- Hangs a payload rail under a drone's lower plate; four share the load.
- Datum: the plate's underside, above the rail. The rail's axis runs 11.5 mm below it.
- The rail sits in a rubber grommet. Its waist is 16 mm in diameter and 5 mm long, between flanges of 20 mm.
- Two M2.5 screws come down through the plate, 7.5 mm to each side of the rail, and reach 4.5 mm below it.
- The payload is 1.5 kg in all, with landings at 3 g.
- 12,000 a year, used outdoors.

Each hanger takes a quarter of 1.5 x 9.81 x 3 = 44 N, so 11 N. The load is small, and the screws decide the shape.

Aluminium 6061-T6 takes M2.5 threads directly, without inserts. The hanger is bored and profiled from flat bar, faced to the 5 mm that the grommet's flanges leave, and anodised against wet.

A 16 mm bore fits the grommet's waist. The ring round it is 21 mm outside, which leaves a 2.5 mm wall and just covers the 20 mm flanges. Above, it runs almost straight up into a 20 mm wide foot that lies flat on the plate.

The tapped holes are 5.2 mm deep, enough for the screws' 4.5 mm. They stop about 0.9 mm short of the bore, so they can't break into the grommet's seat.

The part in OpenSCAD (millimetres):

```openscad
// Rail hanger. The origin is on the rail's axis, which runs along Z; Y points up, and the plate's underside is at Y = 11.5.

$fn = 96;
eps = 0.01;

M25 = 2.5;
HANGER_DROP = 11.5;
HANGER_D = 21;
HANGER_BORE = 16;
HANGER_T = 5;
HANGER_PITCH = 15;
HANGER_THREAD = 5.2;

module hanger_profile() {
    foot = (HANGER_PITCH + HANGER_T) / 2;
    difference() {
        union() {
            circle(d = HANGER_D);
            polygon([
                [HANGER_D / 2, 0],
                [foot, HANGER_DROP],
                [-foot, HANGER_DROP],
                [-HANGER_D / 2, 0]
            ]);
        }
        circle(d = HANGER_BORE);
    }
}

module hanger() {
    difference() {
        linear_extrude(height = HANGER_T, center = true)
            hanger_profile();
        for (x = [-HANGER_PITCH / 2, HANGER_PITCH / 2])
            translate([x, HANGER_DROP - HANGER_THREAD, 0])
                rotate([-90, 0, 0])
                    cylinder(d = M25, h = HANGER_THREAD + eps);
    }
}

hanger();
```
